Please design the insulator that sits under a transformer's cover and keeps a live 400 V stem off it. Four per transformer, 1,600 a year.

The stem is 20 mm in diameter and passes up through a 45 mm hole in the cover. Below, it ends in a hexagon, 32 mm across flats and 16 mm high, that pulls up against your part. A soft ring, 70 mm outside and 45 inside, lies between your part and the cover's underside. Tightening the nut on top puts 20 N m on the stem and pulls it up with 5 kN; nobody can hold the stem from below, so your part must stop it turning.

Everything here is in mineral oil at up to 100 °C. Neighbouring stems are 105 mm away or more.

The load is compression, the place is hot oil and the job is insulation, which suits porcelain. It is pressed, glazed and fired.

A hexagonal seat in the underside, 33.5 across flats and 8 deep, takes the stem's head. The 0.75 mm of play on each flat allows for shrinkage in firing, yet the head's corners still cannot pass, so the stem is held against 20 N m. Round the 23 mm bore the head bears on about 470 mm², and 5 kN gives 11 MPa.

The top is 70 mm across, to match the soft ring and spread the load beyond the cover's hole. Below, the body narrows to 54 mm, with a sloping shoulder between. At 26 mm high, it leaves at least 35 mm over its outside between the stem's head and the ring. Outer corners are rounded, as sharp ones chip.

The model, in build123d:

```python
"""LV inner insulator."""

from build123d import *

LV_BORE_R = 11.5
LV_INNER_H, LV_SEAT_AF, LV_SEAT_DEEP = 26, 33.5, 8
LV_INNER = [(LV_BORE_R, 0), (27, 0, 3), (27, 12, 3), (35, 16, 3), (35, LV_INNER_H, 1.5), (LV_BORE_R, LV_INNER_H)]


def outline(corners):
    with BuildSketch() as face:
        Polygon(*[corner[:2] for corner in corners], align=None)
        for x, y, size in (corner for corner in corners if len(corner) == 3):
            (fillet if size > 0 else chamfer)(face.vertices().sort_by_distance((x, y, 0))[0], abs(size))
    return face.sketch


with BuildPart() as insulator:
    revolve(Plane.XZ * outline(LV_INNER), Axis.Z)
    with BuildSketch():  # the seat that stops the stem turning
        RegularPolygon(LV_SEAT_AF / 2, 6, major_radius=False)
    extrude(amount=LV_SEAT_DEEP, mode=Mode.SUBTRACT)

result = insulator.part
```
